Full tanks stand on a rail in the sump of a wet bench, and the sump's 10 mm polypropylene floor lies under that rail. We need the piece that passes the weight from the floor to the steel frame below.

Measured from the cabinet's front and the room's floor, the rail is 20 thick with its middle at 410. A cross tube 40 wide lies straight below, its top at 110. The sump floor's underside is 127 high there and falls 1° toward the rear. The tube is free for 822 between the frame's long members, once on each side of the middle one. Apart from this piece, the floor rests here only on wedges 842 apart.

Allow 800 N on each piece; the rail's shortest foot is 58 long. The sump is lowered as one unit onto the painted frame. Leaks may wet the underside. Two per bench, 24 a year.

The gap between tube and floor is only 17 mm high, but without a filler the rail's feet would press on a 10 mm floor that spans 842 mm.

The bearer is a polypropylene strip, 822 long and 20 wide. It is as wide as the rail above, so the load goes straight down. If all 800 N stood on the shortest foot, the pressure would be 800 / (58 x 20) = 0.7 N/mm², which polypropylene carries for good.

Its top is bevelled to the floor's 1°, from 17.2 mm at the front edge to 16.9 at the rear. A square strip would touch along one edge only. The strip is ripped from plate with the saw blade tilted, which makes the bevel in the same cut.

Being of the floor's own plastic, it is welded to the underside before the sump goes in. On the tube it only rests, so the paint needs no holes.

The model, in OpenSCAD:

```openscad
// Front sump bearer, drawn on end: x runs forward from the rail's middle, y up from the tube's top, z along the tube.
// PARTITION_X, LINE_X and FRONT_RAIL_X count from the cabinet's front, minus toward the rear, and TANK_RAIL_X from LINE_X;
// the constants in Z count from the room's floor.

$fn = 96;

WIDTH = 1800;
WALL = 10;
MIDDLE = WIDTH / 2;
TUBE_W = 40;
FRAME_Z = 110;
CORNER_T = 8;
FRAME_IN = WALL + CORNER_T + TUBE_W / 2;
LEDGE = 20;
PARTITION_X = -1100;
SUMP_FALL = 1;  // degrees
SUMP_Z = FRAME_Z + 5;  // the floor's underside at PARTITION_X, the sump's rear end
LINE_X = -600;
TANK_RAIL_X = 190;
FRONT_RAIL_X = LINE_X + TANK_RAIL_X;

// Height from the frame to the sump's underside, at x from the cabinet's front
function bearer_height(x) = SUMP_Z - FRAME_Z + (x - PARTITION_X) * tan(SUMP_FALL);

rear = bearer_height(FRONT_RAIL_X - LEDGE / 2);
front = bearer_height(FRONT_RAIL_X + LEDGE / 2);

linear_extrude(height = MIDDLE - FRAME_IN - TUBE_W)
    polygon([
        [-LEDGE / 2, 0],
        [LEDGE / 2, 0],
        [LEDGE / 2, front],
        [-LEDGE / 2, rear]
    ]);
```
